A survey drone's right wing slides onto two tubes that cross the fuselage. This piece fills the gap between fuselage and wing and holds the wing's fittings. Stations are mm behind the nose, heights are from the wing's chord plane, and x is from the centre line.

- Bonds to the curved fuselage side, half width 56 at station 280 and 43.5 at 494.
- Meets the wing at x = 68: NACA 2413, station 254 to 478.
- Tube sleeves: 17.2 diameter at station 335, height 3.5; 9.2 at station 415, height 3.
- Connector socket: 26 × 10, at station 380, height 3.
- The wing's tongue, 11 wide and 9 high (height −3 to 6), enters at station 298 as far as x = 57.5. An M3 screw from below, at x = 62.5, locks it through a flanged metal sleeve 4.6 in diameter and 4 long.
- Wing lift: 70 N upward at 4 g.
- Outdoor use; 120 a year.

The piece joins a double-curved fuselage to an airfoil and holds five fittings in line, so I print it in PA12 powder. At 120 a year no tool is needed for that shape.

The outside is lofted from the wing's section to a larger one, station 232 to 497, that dies into the fuselage. The inner face follows the fuselage with 0.15 mm for glue.

Inside it is hollow, with a 1.3 mm wall at the wing face. Solid blocks stay round the tongue, the two sleeves and the socket, where the lift and the plugging forces enter. The sleeve bores are 0.2 mm over size for adhesive.

The tongue's slot has 0.4 mm of play all round and a 45° mouth, so that the wing finds its way in. The slot's floor is 3.6 mm thick and the metal sleeve 4 mm long. The screw therefore clamps the tongue against metal, and the nylon can't creep and loosen it. The screw head sits in a counterbore.

CAD program (FreeCAD, mm):

```python
"""Right fairing."""

import math

import FreeCAD as App
import Part
from FreeCAD import Vector

UPPER, LOWER = (1, -1)
BOND = 0.15  # glue line
LIMITERS = {3: (4.6, 4, 6.5), 4: (6, 5, 9)}
FUSELAGE = [(0, 2.8, 2.8, 2.8), (3, 6.8, 5.8, 7), (9, 11.8, 9.5, 12), (26, 19, 15.5, 21), (68, 30, 26, 37), (139, 43.5, 39, 56), (210, 52.5, 47, 66),
            (280, 56, 50, 70), (350, 55, 49, 69), (420, 50.5, 44, 63), (494, 43.5, 37, 52), (565, 36, 30, 41), (660, 29.5, 24, 31), (740, 25.5, 20, 26),
            (850, 21, 16, 22), (930, 18.5, 13, 20.5), (990, 15.5, 9, 17), (1030, 10.5, 7.5, 11), (1050, 5, 7, 5)]
FULLNESS, DRAFT = 2.5, 3
WING_ROOT = 68
TRAILING = 478
LEADING = [(0, 248), (740, 316), (802, 323), (829, 330), (847, 337), (865, 349), (877, 362), (885, 376), (891, 389), (897, 409), (900, 423)]
WING_FOIL = (0.13, 0.02, 0.4)  # NACA 2413: thickness, camber, half the trailing edge
CAMBER_AT = 0.4
FAIRING = [(67.8, 67.8, 254, 478, 0), (63, 59, 252.5, 478.5, 0.5), (58.5, 51, 249, 481, 2), (54, 44, 243, 486, 4.5), (48, 36, 232, 497, 8)]
MAIN_TUBE, REAR_TUBE = TUBES = (335, 3.5, 16, 430), (415, 3, 8, 190)
SLEEVE_WALL, SLEEVE_PLAY = 0.55, 0.1
PLUG_AT = 380
PLUG_Z = 3
PLUG_SIZE = (26, 10)
LOCK_AT, LOCK_X, LOCK_TONGUE, LOCK_WIDTH, LOCK_PLAY, LEAD_IN = 298, 62.5, (-3, 6), 11, 0.4, 1
LOCK_SEAT = LOCK_TONGUE[0] - LIMITERS[3][1]
LEAN = math.tan(math.radians(DRAFT))


def through(rows, at):
    """The values at a place on smooth curves that pass through the rows and never overshoot them."""
    steps = [b[0] - a[0] for a, b in zip(rows, rows[1:])]
    rates = [[(v - u) / h for u, v in zip(a[1:], b[1:])] for a, b, h in zip(rows, rows[1:], steps)]
    between = [[3 * (g + h) * p * q / ((2 * g + h) * p + (g + 2 * h) * q) if p * q > 0 else 0 for p, q in zip(a, b)] for a, b, g, h in zip(rates, rates[1:], steps, steps[1:])]
    slopes = [rates[0], *between, rates[-1]]
    k = min(max(sum(r[0] <= at for r in rows) - 1, 0), len(steps) - 1)
    t, h = (at - rows[k][0]) / steps[k], steps[k]
    return [(1 + 2 * t) * (1 - t) ** 2 * a + t * (1 - t) ** 2 * h * p + t * t * (3 - 2 * t) * b + t * t * (t - 1) * h * q
            for a, b, p, q in zip(rows[k][1:], rows[k + 1][1:], slopes[k], slopes[k + 1])]


def polar(radius, angle):
    return radius * math.cos(math.radians(angle)), radius * math.sin(math.radians(angle))


def clamped_spline(points, first, last):
    """A cubic spline through points one parameter step apart, with exact tangent vectors at its ends."""
    end = len(points) - 1
    rows = [(0, points[0] + first * (1 / 3))]
    for k in range(1, end):
        before = 1 / 4 if k == 1 else 1 / 6
        after = 1 / 4 if k == end - 1 else 1 / 6
        share, value = rows[-1]
        pivot = 1 - before - after - before * share
        rows.append((after / pivot, (points[k] - value * before) * (1 / pivot)))
    poles = [points[-1], points[-1] - last * (1 / 3)]
    for share, value in reversed(rows):
        poles.append(value - poles[-1] * share)
    poles.append(points[0])
    poles.reverse()
    curve = Part.BSplineCurve()
    curve.buildFromPolesMultsKnots(poles, [4] + [1] * (end - 1) + [4], [float(k) for k in range(end + 1)], False, 3)
    return curve.toShape()


def hull_sizes(station, inset=0):
    sizes = zip(through(FUSELAGE, station), through(FUSELAGE, station - 0.5), through(FUSELAGE, station + 0.5))
    return [size - inset * math.hypot(1, after - before) for size, before, after in sizes]


def hull_point(station, turn, half=UPPER, inset=0):
    """A point of the fuselage: turn runs from 0 at the right rim to 180 at the left one."""
    wide, high, deep = hull_sizes(station, inset)
    across, up = polar(1, turn)
    full = (abs(across) ** FULLNESS + abs(up) ** FULLNESS) ** (-1 / FULLNESS)
    rise = (high if half == UPPER else deep) * up * full
    return Vector((wide - LEAN * rise) * across * full, -station, half * rise)


def hull_arc(station, half, inset):
    points = [hull_point(station, 180 * k / 16, half, inset) for k in range(17)]
    step = (points[1] - points[0]).Length
    return clamped_spline(points, Vector(-LEAN, 0, half) * step, Vector(-LEAN, 0, -half) * step)


def hull_section(station, inset=0):
    """The whole outline."""
    return Part.Wire([hull_arc(station, h, inset) for h in (UPPER, LOWER)])


def hull(start, end, inset=0):
    count = max(round((end - start) / 12), 7)
    return Part.makeLoft([hull_section(start + (end - start) * k / count, inset) for k in range(count + 1)], True, False, False, 8)


def foil_point(u, chord, half, foil):
    """Distance behind the nose and height of a NACA four-digit section; u squared is the share of the chord."""
    thick, camber, edge = foil
    f = u * u
    swell = 5 * thick * (0.2969 * u - 0.126 * f - 0.3516 * f ** 2 + 0.2843 * f ** 3 - 0.1036 * f ** 4)
    mean = camber * (1 - ((f - CAMBER_AT) / (CAMBER_AT if f < CAMBER_AT else 1 - CAMBER_AT)) ** 2)
    return chord * f, chord * (mean + half * swell) + half * edge * f


def foil_arc(x, lead, trail, half, foil, inset=0, reach=1):
    """One face of an airfoil, from its nose back to a share of the chord, drawn in by inset."""
    chord, points = trail - lead, []
    for u in (k / 14 * math.sqrt(reach) for k in range(15)):
        (back, z), (back_0, z_0), (back_1, z_1) = (foil_point(v, chord, half, foil) for v in (u, u - 1e-4, u + 1e-4))
        sink = inset * (back_1 - back_0) / math.hypot(back_1 - back_0, z_1 - z_0)
        points.append(Vector(x, -(lead + back + inset * (1 - u) ** 3), z - half * (min(sink, 0.7 * abs(z)) if u < 0.5 else sink)))
    curve = Part.BSplineCurve()
    curve.interpolate(Points=points, Parameters=[float(k) for k in range(15)])
    return curve.toShape()


def foil_section(x, lead, trail, foil, inset=0, reach=1):
    top, bottom = (foil_arc(x, lead, trail, half, foil, inset, reach) for half in (UPPER, LOWER))
    return Part.Wire([top, Part.makeLine(top.Vertexes[-1].Point, bottom.Vertexes[-1].Point), bottom])


def fairing_section(nose_x, tail_x, lead, trail, swell):
    thick, camber, edge = WING_FOIL
    yaw = math.degrees(math.atan2(nose_x - tail_x, trail - lead))
    outline = foil_section(0, 0, math.hypot(nose_x - tail_x, trail - lead), (thick + 1.4 * swell / (trail - lead), camber, edge + swell / 2))
    outline.Placement = App.Placement(Vector(nose_x, -lead, 0), App.Rotation(Vector(0, 0, 1), -yaw))
    return outline


def slab(x0, x1, y0, y1, z0, z1):
    """A box between limits."""
    return Part.makeBox(x1 - x0, y1 - y0, z1 - z0, Vector(x0, y0, z0))


def sleeve_d(tube):
    return tube[2] + SLEEVE_PLAY + 2 * SLEEVE_WALL


def tongue_section(x, play=0):
    """The lock's tongue, seen along the span."""
    y0, y1 = -LOCK_AT - LOCK_WIDTH / 2 - play, -LOCK_AT + LOCK_WIDTH / 2 + play
    z0, z1 = LOCK_TONGUE[0] - play, LOCK_TONGUE[1] + play
    return Part.makePolygon([Vector(x, y0, z0), Vector(x, y1, z0), Vector(x, y1, z1), Vector(x, y0, z1), Vector(x, y0, z0)])


def make_right_fairing():
    """The blend between fuselage and wing: it carries the sleeves, the socket and the lock."""
    fairing = Part.makeLoft([fairing_section(*row) for row in FAIRING], True, False, False, 8)
    fairing = fairing.cut(hull(FAIRING[-1][2] - 10, FAIRING[-1][3] + 10, -BOND))

    root = foil_section(0, through(LEADING, WING_ROOT)[0], TRAILING, WING_FOIL, 1.3, 0.9)
    hollow = Part.Face(root).extrude(Vector(WING_ROOT, 0, 0))
    for station, width in ((LOCK_AT, LOCK_WIDTH + 6), (MAIN_TUBE[0], 20), (PLUG_AT, PLUG_SIZE[0] + 3), (REAR_TUBE[0], 12)):
        hollow = hollow.cut(slab(-1, WING_ROOT + 1, -station - width / 2, -station + width / 2, -30, 30))
    fairing = fairing.cut(hollow)

    for tube in TUBES:
        fairing = fairing.cut(Part.makeCylinder((sleeve_d(tube) + 0.2) / 2, WING_ROOT, Vector(0, -tube[0], tube[1]), Vector(1, 0, 0)))
    fairing = fairing.cut(slab(0, WING_ROOT, -PLUG_AT - PLUG_SIZE[0] / 2 - 0.1, -PLUG_AT + PLUG_SIZE[0] / 2 + 0.1,
                               PLUG_Z - PLUG_SIZE[1] / 2 - 0.1, PLUG_Z + PLUG_SIZE[1] / 2 + 0.1))

    # the tongue's slot and its mouth, flared at 45 degrees
    mouth_x = FAIRING[0][0] - LEAD_IN
    slot = Part.Face(tongue_section(0, LOCK_PLAY)).extrude(Vector(mouth_x, 0, 0))
    mouth = Part.makeLoft([tongue_section(mouth_x, LOCK_PLAY), tongue_section(WING_ROOT, LOCK_PLAY + WING_ROOT - mouth_x)], True, True)
    fairing = fairing.cut(slot).cut(mouth)

    fairing = fairing.cut(Part.makeCylinder((LIMITERS[3][0] + 0.2) / 2, 20, Vector(LOCK_X, -LOCK_AT, -20)))
    fairing = fairing.cut(Part.makeCylinder((LIMITERS[3][2] + 0.5) / 2, LOCK_SEAT + 20, Vector(LOCK_X, -LOCK_AT, -20)))
    return fairing


result = make_right_fairing()
Part.show(result)
```
